Needed: a cover for the last joint of a robot arm, which also holds its keypad. We build 1,000 a year, one cover each. Heights count from the joint's mounting plate, on the joint's axis; x points to the housing's highest side.

- Plate: 71 mm across, with three M3 threads on a 60 circle at 90°, 210° and 330°, for screws 6 long. Under each head goes a nylon sealing washer, 6 across and 0.5 thick.
- Housing rim: a plane through -38.6 on the axis, rising 27° toward x. The housing's radius is 41.5 to 42 mm at -57 and 40 to 41 at -22; continue that shape.
- A foam gasket 3 mm thick on the rim is to be squeezed to 2.
- Keypad: 37 across, up to 15.4 over its keys, with a flange 42 across from 5.9 to 8.9 that seals upward.
- Its board lies under 5.9, held by three 2.2 × 6.5 tapping screws on a 56 circle at 30°, 150° and 270°.
- Keys take 4 N. IP54, 0 to 45 °C.

A closed shell with bosses, at 1,000 a year, suits injection moulded ABS with a 2 mm wall. The skin carries on the housing's taper, so it leaves the mould.

Only three bosses, 9 mm across, touch the mounting plate. They set the height, and with it the gasket's 2 mm gap, whatever the screws' torque. Each screw head sits in a 6.4 mm well, and presses its sealing washer on a 2 mm floor, so that water in the well stays out of the screw hole. At the rim a lip 0.8 mm thick hangs outside the gasket and stops 0.4 mm above the housing, so it hides the foam without taking the load.

The keypad comes in from below. Its window is 37.2 mm wide, opening to 37.5 outward, and the wall round it is the face that the flange seals on. Three slim pillars end at 5.9 mm, level with the flange's underside, and take the board's screws.

The model, in build123d:

```python
"""Keypad cap. z = 0 is the joint's output end; the mounting plate, here called the fixing plate, lies at z = 126.6."""

import functools
import math
from collections import namedtuple
from build123d import *

CLEAR = {2: 2.4, 2.5: 2.9, 3: 3.4, 4: 4.5, 5: 5.5, 6: 6.6, 8: 9, 16: 17.5}
Bolts = namedtuple("Bolts", "m length count circle start odd", defaults=[0, 0])  # odd: the first hole stands so many degrees aside, and clocks the piece
Seam = namedtuple("Seam", "d spigot depth band m length count")
AXIS_SEAM = Seam(117, 106, 10, 8, 4, 12, 16)
WRIST_SEAM = Seam(80, 70, 9, 7, 3, 10, 12)
LARGE_ROWS = ((0, 58.5, 58.5), (38, 60.5, 61), (76, 61, 62), (114, 59.5, 61), (152, 55.5, 57.5))
WRIST_ROWS = ((0, 40, 40), (35, 41.5, 42), (70, 41.5, 42), (105, 40, 41), (140, 37.5, 39.5))
ELBOW_ROWS = ((9, 58.5, 58.5), (34, 59.5, 60.5), (59, 59.5, 62), (84, 57.5, 61.5), (109, 53, 58.5))
Cap = namedtuple("Cap", "rows rim slant top wall edge dish")
LARGE_CAP = Cap(LARGE_ROWS, 114, 25, 152, 2.5, 2, (39, 42, 3.5, 4))
FACE_SEAM_IN, FACE_SEAM_W, FACE_SEAM_DEPTH = 3, 0.8, 0.4  # the fine grooves round the end faces of the elbow cover and the large caps, and round a large cap's dish
WRIST_CAP = Cap(WRIST_ROWS, 88, 27, 133, 2, 1.5, (24, 25.5, 1.5, 2))
KEYPAD_CAP = WRIST_CAP._replace(top=139)
GASKET_GAP = 2
CAP_LIP = 0.8
CAP_GAP = 0.4
ELBOW_END = 102
ELBOW_COVER = Cap(ELBOW_ROWS, ELBOW_END, 0, 107, 2.5, 2, (38, 41, 2, 7))
SHOULDER_D = 4
SHOULDER_HEAD = 7
Connector = namedtuple("Connector", "name sold_as wide high long out latch pegs pitch core pairs", defaults=[0, (), 0, 0, ()])
LATCH_H = 2.9
LARGE_BUS = Connector("Large harness", "Micro-Fit 3.0, 12 pins, 8.5 A a pin, right angle", 22, 7.4, 10, 7, LATCH_H, ((-5.35, 5.3, 3), (5.35, 5.3, 3)), 3, 1.6, ("48 V", "48 V", "0 V", "0 V", "bus", "stop"))
WRIST_BUS = Connector("Wrist harness", "Nano-Fit, 8 pins, 8 A a pin, right angle", 11, 6.4, 10, 5, LATCH_H, ((-3.75, 6.8, 1.7), (3.75, 6.8, 1.7)), 2.5, 1.3, ("48 V", "0 V", "bus", "stop"))
LARGE_PHASES = Connector("Large phase", "Micro-Fit 3.0, 6 pins, 8.5 A a pin, upright", 13, 7.4, 10, 7, LATCH_H)
WRIST_PHASES = Connector("Wrist phase", "Micro-Fit 3.0, 3 pins, 8.5 A, upright", 9.7, 4.4, 10, 4.5, LATCH_H)
SEAL_W = 4
SEAL_SHOULDER = 1
CAM_HUB = 2
WAVE_H = 1.5
CUSHION_L = 3
BRAKE_GRIP = 11
BRAKE_RECESS = 2
SPACER_H = 3
SCREEN_T = 1
RING_H = 3
RING_GAP = 0.5
READER_W = 7
READ_GAP = 0.3
ENCODER_PLATE_T = 5
BOARD_T, FIXING_PLATE_T = 1.6, 3
BOARD_PILLAR = 28


class Drive:
    """The sizes of one size of joint. z runs along its axis from its output end toward the cap, x toward the housing's highest side."""

    def __init__(self, **sizes):
        self.__dict__.update(sizes)
        self.z_bearing = 1 + SEAL_W
        self.z_cup = self.z_bearing + self.cross[2]
        self.z_case = self.z_cup + self.ledge
        self.z_spline = self.z_cup + self.cup
        self.z_gear = self.z_spline + self.spline_w
        self.z_cam = self.z_spline - CAM_HUB
        self.z_carrier = self.z_gear + self.spline_bolts.m + 0.5
        self.z_o_ring = self.z_carrier + 1.7
        self.z_case_top = self.z_carrier + 5
        self.z_seal = self.z_gear + 1 + SEAL_W
        self.z_front = self.z_seal + SEAL_SHOULDER
        self.z_web = self.z_front + self.front[2]
        self.z_stack = self.z_web + self.stack_lift
        self.z_stack_top = self.z_stack + self.stack
        self.z_rear = self.z_stack_top + 3
        self.z_pilot = self.z_stack_top + self.winding + 1
        self.z_carrier_top = self.z_pilot + 2.5
        self.z_brake = self.z_rear + self.rear[2] + WAVE_H + 1.5
        self.z_rim = self.z_brake + BRAKE_RECESS
        self.z_screen = self.z_brake + BRAKE_GRIP + SPACER_H
        self.z_skirt = self.z_screen + SCREEN_T
        self.z_encoder = self.z_skirt + RING_GAP + RING_H
        self.z_plate = self.z_encoder + RING_GAP
        self.z_plate_top = self.z_plate + ENCODER_PLATE_T
        self.z_ring = self.z_plate_top + RING_GAP
        self.z_board = self.z_rim + BOARD_PILLAR
        self.z_fixing = self.z_board + BOARD_T + self.plate_pillar
        self.z_cap = self.z_fixing + FIXING_PLATE_T
        self.brake_seat, self.ring_seat, self.tube_end = self.rear[0] - 1, self.rear[0] - 3, self.inner[0] - 1
        self.reader_y = -(self.ring / 2 + READ_GAP + READER_W / 2)
        self.sleeve_y, self.lead_slot = (self.gear - self.sleeve) / 2 - 0.1, self.sleeve + 0.2
        self.register = self.gear + 0.4
        self.tie_x = -(self.board_bore / 2 + CUSHION_L)


LARGE = Drive(
    name="Large", wiring="Large", seam=AXIS_SEAM, hub=85, hollow=62, web=-5, cross=(20, 95, 15), rollers=66, recess=38, ledge=5, ledge_bore=72, case=102,
    size=25, gear=85, spline_w=10, teeth=63.5, cup=22, boss=40, boss_t=5, tube_bore=14, liner_bore=12, shaft_bore=22,
    inner=(17, 23, 4), cam_bore=25, front=(40, 52, 7), rear=(30, 42, 7), grease_seal=47, wave_t=0.7, wave_n=250,
    stack=23, shrink=0.1, stack_lift=2, winding=5.5, stack_rim=2.2, air_gap=63, rotor_bore=51, brake=70, ring=40,
    output_bolts=Bolts(5, 20, 12, 50, 15, 4), bearing_bolts=Bolts(4, 25, 12, 83, 15, 3), cup_bolts=Bolts(6, 16, 8, 30), spline_bolts=Bolts(4, 16, 12, 75),
    cam_bolts=Bolts(3, 16, 4, 33.5), tie_bolts=Bolts(4, 55, 4, 94, 45, 5), brake_bolts=Bolts(3, 30, 3, 62, 90), pillars=Bolts(3, 6, 3, 79, 30), cap_bolts=Bolts(3, 6, 4, 66, 45),
    shaft_bus=LARGE_BUS, port_bus=LARGE_BUS, phases=LARGE_PHASES, phase_rows=(-0.5, 0.5), sleeve=6.5, board=100, board_bore=20, inlet_x=-40, outlet_x=18, notch_x=38, coil_angle=201,
    bridge=(16, 24), capacitors=((-15, 39.5), (-26, 33), (-38, -19.5), (38, -19.5), (-11, -41), (11, -41)),
    plate_pillar=6, capacitor_hole=9, window=40, window_x=-44, cooled=True, cap_hole=SHOULDER_D + 0.5, cap_well=SHOULDER_HEAD + 0.6,
    gear_nm=(87, 140, 204), rated=140, peak=204, motor_nm=2.4, brake_nm=2, cross_kn=22.3,
    grams=dict(outer=340, inner=310, spline=210, cup=84, cam=140, stack=291, windings=170, rotor=180, brake=270, disc=45, liner=6, rings=(15, 21)))
WRIST = Drive(
    name="Wrist", wiring="Wrist", seam=WRIST_SEAM, hub=62, hollow=44, web=-2, cross=(10, 70, 12), rollers=44, recess=25, ledge=4, ledge_bore=51, case=71,
    size=17, gear=60, spline_w=6.5, teeth=43.2, cup=21.5, boss=27.2, boss_t=3.5, tube_bore=7.5, liner_bore=6.7, shaft_bore=11,
    inner=(10, 15, 4), cam_bore=16, front=(30, 42, 7), rear=(17, 26, 5), grease_seal=37, wave_t=0.4, wave_n=130,
    stack=10, shrink=0.08, stack_lift=5, winding=4.5, stack_rim=1.8, air_gap=43, rotor_bore=33, brake=47, ring=26,
    output_bolts=Bolts(4, 16, 6, 33, 30, 6), bearing_bolts=Bolts(3, 20, 6, 60, 15, 3), cup_bolts=Bolts(5, 12, 6, 19), spline_bolts=Bolts(3, 12, 12, 54),
    cam_bolts=Bolts(3, 12, 4, 22), tie_bolts=Bolts(3, 40, 4, 65.5, 45, 5), brake_bolts=Bolts(3, 30, 3, 39, 90), pillars=Bolts(3, 6, 3, 54, 30), cap_bolts=Bolts(3, 6, 3, 60, 90),
    shaft_bus=WRIST_BUS, port_bus=WRIST_BUS, phases=WRIST_PHASES, phase_rows=(0,), sleeve=5.5, board=71, board_bore=11, inlet_x=-30, outlet_x=12, notch_x=29, coil_angle=197,
    bridge=(13, 16), capacitors=((-12, 26.5), (12, 26.5)),
    plate_pillar=8, capacitor_hole=8, window=38, window_x=-28, cooled=False, cap_hole=CLEAR[3], cap_well=6.4,
    gear_nm=(31, 51, 70), rated=35, peak=70, motor_nm=0.5, brake_nm=0.6, cross_kn=8.35,
    grams=dict(outer=185, inner=110, spline=75, cup=30, cam=50, stack=68, windings=70, rotor=48, brake=115, disc=20, liner=1, rings=(8, 10.5)))
KEYPAD_D = 37
KEYPAD_SKIRT = 3
KEY_SCREW_CIRCLE = 56
KEYPAD_Z = KEYPAD_CAP.top - KEYPAD_CAP.dish[2] - KEYPAD_CAP.wall - KEYPAD_SKIRT
UP = (Align.CENTER, Align.CENTER, Align.MIN)


def polar(r, angle, z=0):
    return Vector(r * math.cos(math.radians(angle)), r * math.sin(math.radians(angle)), z)


def swell(flat, corner, angle):
    """The radius of a rounded square."""
    return flat + (corner - flat) * math.sin(math.radians(2 * angle)) ** 2


def loop(points):
    return Wire([Edge.make_spline(points, periodic=True, parameters=list(range(len(points) + 1)))])


def rounded_square(z, flat, corner):
    return Face(loop([polar(swell(flat, corner, a), a, z) for a in range(165, 525, 15)]))


def row_at(rows, z, inset=0):
    """The row at any height, on the smooth curve through the given ones."""
    shares = [math.prod((z - other[0]) / (row[0] - other[0]) for other in rows if other is not row) for row in rows]
    return (z, *(sum(share * row[i] for share, row in zip(shares, rows)) - inset for i in (1, 2)))


@functools.cache
def barrel(rows, low, high, inset=0):
    """The skin between two heights, or the room that lies inset within it."""
    with BuildPart() as body:
        loft([rounded_square(*row_at(rows, low + (high - low) * k / 8, inset)) for k in range(9)])
    return body.part


def rim_plane(cap, lift=0):
    """The slanted face in which housing and cap meet."""
    return Plane(Pos(0, 0, cap.rim) * Rot(0, -cap.slant, 0)).offset(lift)


def section(points):
    """Half the section of a round piece, from (diameter, z) corners; a third number chamfers that corner."""
    return Face(Wire.make_polygon([(d / 2, 0, z) for d, z in chamfered(points)]))


def chamfered(points):
    out = []
    for before, here, after in zip([points[-1], *points[:-1]], points, [*points[1:], points[0]]):
        if len(here) == 2:
            out.append(tuple(here))
            continue
        for other in (before, after):
            share = here[2] / math.hypot((other[0] - here[0]) / 2, other[1] - here[1])
            out.append((here[0] + (other[0] - here[0]) * share, here[1] + (other[1] - here[1]) * share))
    return out


def angles(bolts):
    return [bolts.start + 360 * k / bolts.count + bolts.odd * (k == 0) for k in range(bolts.count)]


def spots(bolts, z, down=False):
    """The holes of a bolt circle on the face at z, which looks up or down."""
    return [Location(polar(bolts.circle / 2, a, z), (180 * down, 0, 0)) for a in angles(bolts)]


def turned(profile):
    with BuildPart() as piece:
        revolve(section(profile), Axis.Z)
    return piece.part


def dish(cap, grown=0):
    """The hollow in the end of a cap, or the same seen through a wall."""
    flat, corner, depth, flank = cap.dish
    side = 0.4 * grown
    with BuildPart() as hollow:
        loft([rounded_square(cap.top - grown - depth * (1 - t * (0.3 + 0.7 * t)), flat + side - flank * (1 - t), corner + side - flank * (1 - t)) for t in (0, 0.4, 0.8, 1.2)])
    return hollow.part


def cap_low(cap):
    return cap.rim - 35


def face_seam(cap, flat, corner):
    outline = lambda z, inset: rounded_square(z, flat - inset, corner - inset)
    with BuildPart() as groove:
        for side, mode in ((-1, Mode.ADD), (1, Mode.SUBTRACT)):
            loft([outline(cap.top - FACE_SEAM_DEPTH, side * FACE_SEAM_W / 4), outline(cap.top + FACE_SEAM_DEPTH, side * FACE_SEAM_W * 3 / 4)], mode=mode)
    return groove.part


@functools.cache
def cap_skin(cap):
    with BuildPart() as skin:
        add(barrel(cap.rows, cap_low(cap), cap.top - cap.edge))
        loft([rounded_square(*row_at(cap.rows, cap.top - cap.edge * (1 - p.Y), cap.edge - (cap.edge - 0.2) * p.X)) for p in (polar(1, a) for a in (0, 45, 90))])
        add(dish(cap), mode=Mode.SUBTRACT)
        if cap in (LARGE_CAP, ELBOW_COVER):
            add(face_seam(cap, *row_at(cap.rows, cap.top, FACE_SEAM_IN)[1:]), mode=Mode.SUBTRACT)
        if cap == LARGE_CAP:
            add(face_seam(cap, *(r + FACE_SEAM_W for r in cap.dish[:2])), mode=Mode.SUBTRACT)
    return skin.part


KEY_SCREWS = Bolts(2.2, 6.5, 3, KEY_SCREW_CIRCLE, 30)


def gasket_rebate(cap):
    with BuildPart() as rebate:
        add(barrel(cap.rows, cap_low(cap) - 1, cap.top, CAP_LIP))
        split(bisect_by=rim_plane(cap, GASKET_GAP), keep=Keep.BOTTOM)
    return rebate.part


def cap_drive(cap):
    return LARGE if cap == LARGE_CAP else WRIST


@functools.cache
def cap_room(cap):
    """The inside of a cap, less its bosses."""
    with BuildPart() as room:
        add(barrel(cap.rows, cap_low(cap), cap.top - cap.wall, cap.wall))
        add(dish(cap, cap.wall), mode=Mode.SUBTRACT)
        if cap.slant:
            s = cap_drive(cap)
            boss = s.cap_well / 2 + 0.65 * cap.wall
            add(gasket_rebate(cap))
            with Locations(*spots(s.cap_bolts, s.z_cap)):  # only these touch the fixing plate
                Cone(boss, boss + 0.3, cap.top - s.z_cap, align=UP, mode=Mode.SUBTRACT)
        if cap == KEYPAD_CAP:
            with Locations(*spots(KEY_SCREWS, KEYPAD_Z)):
                Cone(2.3, 2.5, cap.top - KEYPAD_Z, align=UP, mode=Mode.SUBTRACT)
                Cone(0.88, 0.82, 5.4, align=UP)
    return room.part


def cap_openings(cap):
    """Screw holes and the keypad's window."""
    s = cap_drive(cap)
    well = turned([(0, 0), (s.cap_hole, 0), (s.cap_hole, cap.wall), (s.cap_well, cap.wall), (s.cap_well + 0.4, cap.top - s.z_cap + 1), (0, cap.top - s.z_cap + 1)])
    window = turned([(0, KEYPAD_Z + KEYPAD_SKIRT), (KEYPAD_D + 0.2, KEYPAD_Z + KEYPAD_SKIRT), (KEYPAD_D + 0.5, cap.top), (0, cap.top)])
    return [spot * well for spot in spots(s.cap_bolts, s.z_cap)] + [window] * (cap == KEYPAD_CAP)


cap = KEYPAD_CAP

with BuildPart() as part:
    add(cap_skin(cap))
    split(bisect_by=rim_plane(cap, CAP_GAP), keep=Keep.TOP)
    add(cap_room(cap), mode=Mode.SUBTRACT)
    add(cap_openings(cap), mode=Mode.SUBTRACT)

result = part.part
```
